The rear wheels of a six-wheeled robot hang on a cross beam of 60 × 60 × 4 mm aluminium tube, which rocks ±15° on a 40 mm pin running fore and aft through its middle; this part joins the beam to the pin's two bronze bushes. Each bush is 46.08 mm outside, to be pressed into a 46 mm bore, and goes in 18 mm from its end, up to a flange 56 mm across and 7 mm thick, and up to 80 mm is free between the two flanges. The pin carries 1.7 kN on stairs, while the wheel motors twist the beam about its own length with up to 400 N m; grease fills the space between the bushes, and six are needed a year.

The twist from the motors is the hard case. The bushes' centres lie 63 mm apart, so 400 N m puts 6.3 kN on each. The boss is therefore 74 mm long: each bush then has its centre 31.5 mm from the middle, almost in line with the beam's wall, and the force goes straight into the wall.

The outside diameter is a compromise with the beam. At 53 mm it leaves 3.5 mm round the bushes, and the hole for it still leaves 3.4 mm of the tube's top and bottom walls. A 60 mm boss would cut the beam in two.

The boss is a plain 6061 ring, turned from tube with stock in the bore, and welded in where it stands 7 mm proud of each side. Welding distorts it, so both bush seats are bored to 46 mm on the finished beam, in one line. Between the bushes, 38 mm is left for grease.

The model, in FreeCAD:

```python
"""Beam boss."""

import FreeCAD as App
import Part
from FreeCAD import Vector

EDGE = 0.5  # lead-in on turned edges and on seats
BUSH_D = 46
BEAM_BOSS_D = 53
BEAM_BOSS_L = 74


def ring(bore, d, z0, z1, edge=EDGE):
    base = Vector(0, 0, z0)
    outer = Part.makeCylinder(d / 2, z1 - z0, base)
    inner = Part.makeCylinder(bore / 2, z1 - z0, base)
    tube = outer.cut(inner)
    rims = [e for e in tube.Edges if isinstance(e.Curve, Part.Circle)]
    return tube.makeChamfer(edge, rims)


result = ring(BUSH_D, BEAM_BOSS_D, 0, BEAM_BOSS_L)
Part.show(result)
```
